A solar panel has to be held in the lid of a floating pool cleaner, for years, in sun and splash. We need 30,000 sets a year of whatever lies between them.

Origin at the pocket's centre. The pocket is 148 by 156 mm, 3.2 mm deep, with 3 mm corner radii. The panel is glass-epoxy, 147 by 155 by 1.8 mm, and must not stand above the pocket's edge. Two leads leave its back at x 54 and x 58, y 0, and pass straight through the pocket's floor; water should not reach them. Drain holes of 2 mm at x ±71, y ±75 must stay open.

The plastic lid grows about 80 millionths per kelvin more than the panel. Expect 40 K of change from the temperature of assembly. Nothing else holds the panel, which weighs 90 g.

Growth rules out a rigid bond. At the corners, 100 mm from the centre, the lid moves 100 × 40 × 0.00008 = 0.32 mm against the panel. Double-sided acrylic foam tape, 1 mm thick, takes that as 32% of shear. With the panel on it, the stack is 2.8 mm high in a 3.2 mm pocket.

The piece measures 144 by 152 mm, which leaves 2 mm at each edge of the pocket for water to run to the drains. The corners have a 12 mm radius and so pass the drain holes with more than 2 mm to spare.

A 10 mm hole at x 56 lets both leads through. The tape round it is unbroken and keeps water from the leads. One stroke of a steel-rule die cuts outline and hole together.

The model, in OpenSCAD:

```openscad
// Panel tape. Acrylic foam tape that beds the laminate, seals round its leads and shears as the top grows in the sun.

$fn = 96;

FIELD_X = 148;
FIELD_Y = 156;
TAPE = [FIELD_X - 4, FIELD_Y - 4, 1];
TAPE_CORNER = 12;
TAPE_HOLE = 10;
GLAND = [56, 0];
PAD_CORNER = 3;

// Self-adhesive closed-cell foam
module make_pad(width, length, thickness, corner = PAD_CORNER, holes = []) {
    linear_extrude(thickness)
        difference() {
            offset(r = corner)
                square([width - 2 * corner, length - 2 * corner], center = true);
            for (hole = holes)
                translate(hole[0])
                    circle(d = hole[1]);
        }
}

make_pad(TAPE[0], TAPE[1], TAPE[2], TAPE_CORNER, [[GLAND, TAPE_HOLE]]);
```
